Design the seat on which a cart's 15 kg battery slides in by hand and then stays put over rough ground. Each cart has two; 200 are made a year.

Datum: the tub floor's top face, on the middle line, at the battery's back face; x points to the mouth.
- The battery is 165 mm long and 197 mm wide. It comes in along x and is pressed back with about 90 N near its top. Another part takes that push and holds it down from above.
- The tub is 264 mm wide inside, and its floor ends at x = 171.5. From x = 92 to 128 a plate 5 mm thick lies on each side wall, from 10.75 mm above the floor upward, and leaves 254 mm between them.
- The floor has M5 threads at x = 25 and 95, y = ±112.
- A person fits the battery without seeing its back end, so it must find its own way in.
- Water, dust and traces of acid reach the seat. There is no money for a mould.

A sliding battery, acid and no mould point to HDPE: it slides well, does not rust and can be routed from plate. I start from 15 mm plate and cut everything from one side.

The shape is a U, 250 mm wide and open toward the mouth. The battery stands on two runners 3 mm thick, so water can pass beneath it and run out. A 16 mm bar at the back is the stop.

The side walls leave 1.5 mm on each side of the battery. Over the last 20 mm they open by 5 mm a side, and the runners slope down to 0.4 mm at their tips, so the battery's leading edge rides up instead of catching.

The inner corners at the stop are relieved, because a round cutter cannot leave them square. Four M5 screws sit in counterbores 6 mm deep, outside the battery's path.

The model, in CadQuery:

```python
"""Battery cradle."""

import cadquery as cq

BATTERY_W = 197
CRADLE_T, CRADLE_HALF_W, CRADLE_BACK, CRADLE_L, RUNNER_T, RUNNER_W = 15, 125, 16, 150, 3, 25
CRADLE_PLAY, CRADLE_LEAD, CRADLE_R, RAMP_L, RAMP_TIP = 1.5, 20, 6.5, 20, 0.4
CRADLE_SCREWS, CRADLE_SCREW_Y, CRADLE_SINK, CRADLE_SINK_D = (25, 95), 112, 6, 10
CLEAR = {3: 3.4, 4: 4.5, 5: 5.5, 6: 6.6, 8: 9}  # ISO 273
SIDES = (-1, 1)


def cradle_room():
    """The battery's room in its cradle: a lead-in at the mouth, relieved corners at the stop."""
    half, relief = BATTERY_W / 2 + CRADLE_PLAY, CRADLE_R * 0.7
    return (
        cq.Workplane("XY", origin=(0, 0, RUNNER_T))
        .polyline([(0, -half), (CRADLE_L - CRADLE_LEAD, -half), (CRADLE_L + 2 * CRADLE_LEAD, -half - 15),
                   (CRADLE_L + 2 * CRADLE_LEAD, half + 15), (CRADLE_L - CRADLE_LEAD, half), (0, half)])
        .close()
        .extrude(CRADLE_T)
        .pushPoints([(relief, s * (half - relief)) for s in SIDES])
        .circle(CRADLE_R + 0.5)
        .extrude(CRADLE_T)
    )


def cradle_outline():
    """A U: the stop, and two runners that reach the floor's lip."""
    inner = BATTERY_W / 2 - RUNNER_W
    low = (False, True, False)
    runners = cq.Workplane("XY").box(CRADLE_L + RAMP_L, BATTERY_W, CRADLE_T, centered=low)
    gap = cq.Workplane("XY").box(2 * CRADLE_L, 2 * inner, CRADLE_T, centered=low).edges("|Z").fillet(10)
    inside_corners = cq.selectors.BoxSelector(
        (CRADLE_L - 1, -BATTERY_W / 2 - 1, 1), (CRADLE_L + 1, BATTERY_W / 2 + 1, CRADLE_T - 1)
    )
    return (
        cq.Workplane("XY", origin=(-CRADLE_BACK, 0, 0))
        .box(CRADLE_L + CRADLE_BACK, 2 * CRADLE_HALF_W, CRADLE_T, centered=low)
        .edges("|Z").fillet(5)
        .union(runners)
        .edges(inside_corners).fillet(CRADLE_R)
        .cut(gap)
    )


def make_battery_cradle():
    """Origin: the underside, at the middle of the stop's face."""
    ramp = (
        cq.Workplane("XZ")
        .polyline([(CRADLE_L, RUNNER_T), (CRADLE_L + RAMP_L, RAMP_TIP), (CRADLE_L + RAMP_L, RUNNER_T)])
        .close()
        .extrude(CRADLE_HALF_W, both=True)
    )
    return (
        cradle_outline()
        .cut(cradle_room())
        .cut(ramp)
        .faces(">Z").workplane(origin=(0, 0, CRADLE_T))
        .pushPoints([(x, s * CRADLE_SCREW_Y) for x in CRADLE_SCREWS for s in SIDES])
        .cboreHole(CLEAR[5], CRADLE_SINK_D, CRADLE_SINK)
    )


result = make_battery_cradle()
```
